The door half of a non-mortise cabinet hinge turns on a 3.175 mm pin whose axis lies 3.175 mm above the face that rests on the door. It runs between two frame knuckles, 6.35 mm across and 33.5 mm apart. When shut it must lie within the 1.52 mm thickness of the frame leaf, inside a window 34.6 mm high that ends 17 mm from the axis; a central tongue 10.4 mm high enters that window, its tip 12.3 mm from the axis. Wood screws with 7 mm, 90 degree heads are driven flush from the barrel side and must allow 3 mm of in-and-out adjustment. The door puts 78 N along the pin and pulls at 40 N square to the plate. Steam is normal, the finish is bright chrome, and 60,000 are needed yearly from a pressworks whose dies coin only round countersinks.

Sharing the frame leaf's thickness settles the strip: 1.52 mm C260 brass, blanked, curled and chrome plated. One knuckle, 33.2 mm long, fills the space between the frame knuckles with 0.3 mm of end play. Its 3.31 mm bore runs freely on the pin.

The plate reaches 16.1 mm from the axis and stops 0.9 mm short of the window's end. A notch 12.6 mm high clears the tongue by 1.1 mm on each side and 0.9 mm at its tip.

Two slots across the pin, 8.7 × 5.2 mm, give 3.5 mm of travel. They are bevelled to 7 mm on the barrel side with a chamfer cutter, since the die cannot coin them.

The worst case has the screws at the outer ends of the slots, 11.75 mm from the axis. Only 6.2 mm of full-depth metal remains there beside the bevels, and 40 × 11.75 / (6.2 × 1.52²/6) is about 200 MPa. Half-hard brass carries that alone; with the door's weight added, it needs a proof load.

CAD program (CadQuery, mm):

```python
"""Small leaf."""

import cadquery as cq

THICK = 1.52  # the stock strip nearest to 1/16 inch
BARREL_D = 6.35
AXIS_Z = BARREL_D / 2
CURL_ANGLE = 298  # the seam lies in the corner between barrel and plate
KNUCKLE_L = 33.2  # the small leaf's
CUT_R = 0.4  # outer corners of the plate, and those of the notch
EDGE_R = 0.3  # polished edges of plates and knuckles
SMALL_W = 16.1
EAR_X = -7  # a small step, where the cut-off punches meet the trimmed edges
EAR_SPAN = 32.8
NOTCH_X = -11.4
NOTCH_H = 12.6
SMALL_SLOT_X = -10
SMALL_SLOT_Y = 11.4
SMALL_SLOT_L = 8.7
SLOT_W = 5.2
HEAD_D = 7  # the mouth of each countersink
SLOT_SINK = (HEAD_D - SLOT_W) / 2


def curled_knuckle(length):
    """The strip's end, curled up and over from x = 0."""
    strip = (
        cq.Sketch()
        .push([(0, THICK / 2)])
        .rect(length, THICK)
        .reset()
        .vertices("<Y")
        .fillet(EDGE_R)
        .reset()
    )
    return (
        cq.Workplane("YZ")
        .placeSketch(strip)
        .revolve(CURL_ANGLE, (0, AXIS_Z), (-1, AXIS_Z))
    )


plate = (
    cq.Workplane("XY")
    .moveTo(-SMALL_W / 2, 0)
    .rect(SMALL_W, EAR_SPAN)
    .extrude(THICK)
    .moveTo(EAR_X / 2, 0)
    .rect(-EAR_X, KNUCKLE_L)
    .extrude(THICK)
    .moveTo(NOTCH_X - SMALL_W / 2, 0)
    .rect(SMALL_W, NOTCH_H)
    .cutBlind(THICK)
    .edges("|Z")
    .filter(lambda e: e.Center().x < EAR_X - 1)
    .fillet(CUT_R)
    .faces(">Z")
    .edges()
    .filter(lambda e: e.Center().x < EAR_X - 1)
    .fillet(EDGE_R)
    .pushPoints([(SMALL_SLOT_X, SMALL_SLOT_Y), (SMALL_SLOT_X, -SMALL_SLOT_Y)])
    .slot2D(SMALL_SLOT_L, SLOT_W)
    .cutBlind(THICK)
)
front = plate.faces(">Z").val()
plate = plate.newObject([e for w in front.innerWires() for e in w.Edges()]).chamfer(SLOT_SINK)

result = plate.union(curled_knuckle(KNUCKLE_L))
```
